Please design the front collar on the piston rod of a spring-buffered air slide. It seats the buffer spring, and ends the buffer's travel by striking a cap.

Zero is its rear end. There the hub of the collar behind, 9.9 mm across, stands 1 mm into it and must centre it. The cap's floor is 20.5 mm ahead, and they must meet after 10 mm of travel. That floor has a hexagonal hole, 9.2 mm over its corners. The cap's bore is 16 mm, and the pocket round everything is 17.5 mm.

The spring is 15 mm outside and 13.2 mm inside. An M6 × 16 socket screw, head 10 mm wide and 6 high, clamps this collar to the rod and must not touch the cap. Loads: 344 N against the cap, 265 N pull through the screw. A magnet sits close behind. 3,000 a year.

The distance of 20.5 mm less 10 mm of travel makes the collar 10.5 mm long. Its end is the stop, so the screw head has to hide inside: a 10.5 mm counterbore, 7 mm deep, keeps the 6 mm head 1 mm back.

Outside, a 12.8 mm pilot guides the spring with 0.2 mm a side. A flange 16.6 mm wide and 1 mm thick seats it and clears the pocket. The pilot's end leaves a ring from 11.1 to 12.2 mm after chamfers, wholly outside the cap's hexagon. It bears 344 / 20 = 17 MPa.

At the rear, a 10 mm recess, 1 mm deep, fits over the hub. Between recess and counterbore stands a 2.5 mm web, squeezed directly between screw head and hub. I turn the collar from 303 stainless, which the nearby magnet hardly attracts.

CAD program (build123d, mm):

```python
"""Spring collar. z = 0 takes the magnet collar's hub; the flange seats the spring, and the pilot is the buffer's stop."""

from collections import namedtuple
from build123d import *

UP = (0, 0, 1)
LOW = (Align.CENTER, Align.CENTER, Align.MIN)
Tap = namedtuple("Tap", "d pitch drill depth drilled")  # thread to the tap's tip, and tap drill, each with its depth
Sunk = namedtuple("Sunk", "d head sink depth")  # clearance hole and counterbore, each with its depth
MOUTH = 0.3  # chamfer at the mouth of a hole
BUFFER = 10
PLATE_T = 34
POCKET_FLOOR = 3
CAP_TAP = Tap(20, 1, 19, 10, 12)
CAP_L = 10
CAP_FLOOR = 3
CAP_FACE = -PLATE_T + CAP_TAP.drilled - CAP_L
BUFFER_MAGNET_BORE = 10
BUFFER_MAGNET_T = 3
COLLAR_D = 16.6
COLLAR_BORE = 6.4
COLLAR_RECESS = 1
COLLAR_FLANGE = 2
COLLAR_ROOM = BUFFER_MAGNET_T + 0.5  # the magnet lies on its glue and the hub's root radius; the screw clamps the hub, never the magnet
COLLAR_SEAT_T, COLLAR_PILOT_D, COLLAR_WEB = 1, 12.8, 2.5  # the spring collar
COLLAR_X = -POCKET_FLOOR - COLLAR_FLANGE - COLLAR_ROOM
COLLAR_L = COLLAR_X - (CAP_FACE + CAP_FLOOR) - BUFFER  # its end meets the cap after the buffer's travel
COLLAR_HOLE = Sunk(COLLAR_BORE, 10.5, COLLAR_L - COLLAR_RECESS - COLLAR_WEB, COLLAR_L)


def facing(way, points):
    """A place at each point, with its z along way."""
    return [Plane(point, z_dir=way).location for point in points]


def sunk_holes(hole, way, points):
    with Locations(*facing(way, points)):
        CounterSinkHole(hole.head / 2, hole.head / 2 + MOUTH, hole.sink, 90)
        Hole(hole.d / 2, hole.depth)


with BuildPart() as collar:
    Cylinder(COLLAR_D / 2, COLLAR_SEAT_T, align=LOW)
    Cylinder(COLLAR_PILOT_D / 2, COLLAR_L, align=LOW)
    chamfer(collar.edges().filter_by(GeomType.CIRCLE).group_by(Axis.Z)[-1], MOUTH)
    sunk_holes(COLLAR_HOLE, UP, [(0, 0, COLLAR_L)])
    Cylinder(BUFFER_MAGNET_BORE / 2, COLLAR_RECESS, align=LOW, mode=Mode.SUBTRACT)

result = collar.part
```
